Four of these run the length of a dicing grid, which makes 120,000 a year. Measured from the middle of its length, each spans a plastic frame's 82.8 mm opening, and the frame's wall, which is moulded round its ends, is up to 3 mm thick there. Seven shorter knives cross it square at 10.4 mm pitch, the middle one at the datum. They are 0.4 mm thick and 9 mm tall, slotted to half their height from the blunt side, and all the edges must lie level. Potato and carrot are pressed onto the edge with up to 0.5 N per millimetre, or 41 N over the whole length. The frame shrinks as it cools and must not buckle the knife. It is wet with food juices and washed at 70 °C.

Thin strip wedges the food least, so I use hard-rolled 301 stainless, 0.4 mm thick and 9 mm tall. It needs no hardening after stamping.

Seven slots, 0.5 mm wide, run from the edge to half height and take the crossing knives. At a slot 4.5 mm of height is left: 41 x 82.8 / 8 / 1.35 mm³ is about 310 MPa, well within hard strip even without help from the crossing knives.

The body stops 0.3 mm short of the frame at each end. Only a plain tang, 4 mm high, enters the wall, and the plastic can slide along it as it shrinks. A progressive die cuts the outline. The edge is then ground from both sides to 20 degrees.

The model, in CadQuery:

```python
"""Long knife."""

from math import radians, tan
import cadquery as cq

CELL = 10
KNIFE_T = 0.4
KNIFE_H = 9
KNIFE_BEVEL = 20
COLUMNS = 8
PITCH = CELL + KNIFE_T
SLOT_W, END_GAP = 0.5, 0.3
TANG_L, TANG_H, TANG_CORNER = 3.8, 4, 0.3  # plain tangs run right through the frame, which shrinks freely along them
cells = COLUMNS
slots_from_top = True

length, edge = cells * PITCH - KNIFE_T - 2 * END_GAP, KNIFE_H / 2
tangs = (
    cq.Workplane("XY")
    .box(length + 2 * TANG_L, TANG_H, KNIFE_T)
    .edges("|Z")
    .fillet(TANG_CORNER)
)
slots = (
    cq.Workplane("XY", origin=(0, edge if slots_from_top else -edge, 0))
    .rarray(PITCH, 1, cells - 1, 1)
    .rect(SLOT_W, KNIFE_H)
    .extrude(KNIFE_T, both=True)
)
spread = KNIFE_H * tan(radians(KNIFE_BEVEL / 2))
wedge = (
    cq.Workplane("YZ")
    .polyline([(edge, 0), (-edge, spread), (-edge, -spread)])
    .close()
    .extrude(length, both=True)
)

result = (
    cq.Workplane("XY")
    .box(length, KNIFE_H, KNIFE_T)
    .union(tangs)
    .cut(slots)
    .intersect(wedge)
)
```
